Needed at 100,000 a year, two to a valve, this part seals a polished 25 mm ball that turns by 90° in cold water. It sits in a steel pocket 21 mm across and 3.7 mm deep, whose floor is 12 mm from the ball's centre and has a 15 mm port through it. With the valve shut, 69 bar presses the ball against it with about 1.6 kN; it must also seal at low pressure with no spring behind it, stay in its pocket during assembly and let the ball turn by hand.

Sealing at low pressure without a spring means the seat itself must be squeezed. It is a solid PTFE ring, for low friction, turned from sintered tube.

Its hollow face has a radius of 12.46 mm, centred 12.04 mm from the back. Against the real ball and floor this gives about 0.1 mm of squeeze along the axis.

The bore matches the 15 mm port. With the valve shut, the face touches the ball on a band 2.9 mm wide, 113 mm² along the axis, so 1.6 kN gives 14 MPa. Free PTFE yields at 10 to 12 MPa, so the ring relies on the pocket: it fills it and stands only about 0.3 mm proud. Long spells shut at full pressure will still cost some preload.

The outside is 21.05 mm, a light push fit, with a 0.3 mm chamfer at the back to start it.

The model, in OpenSCAD:

```openscad
// Seat.

$fn = 96;

BALL_D = 25;
PORT_D = 15;
SEAT_FRONT = 8;
SEAT_BACK = 12;
SEAT_CHAMFER = 0.3;
SEAT_SQUEEZE = 0.04;
SEAT_GRIP = 0.05;  // a light push fit keeps each seat in its pocket
POCKET_D = 21;
SEAT_X = SEAT_BACK + SEAT_SQUEEZE;  // from the back of the free seat to the centre of the ball

rim = (POCKET_D + SEAT_GRIP) / 2;
top = SEAT_X - SEAT_FRONT;

module ball_profile() {
    translate([0, SEAT_X])
        circle(r = BALL_D / 2 - SEAT_SQUEEZE);
}

module seat() {
    rotate_extrude()
        difference() {
            polygon([
                [PORT_D / 2, 0],
                [rim - SEAT_CHAMFER, 0],
                [rim, SEAT_CHAMFER],
                [rim, top],
                [PORT_D / 2, top]
            ]);
            ball_profile();
        }
}

seat();
```
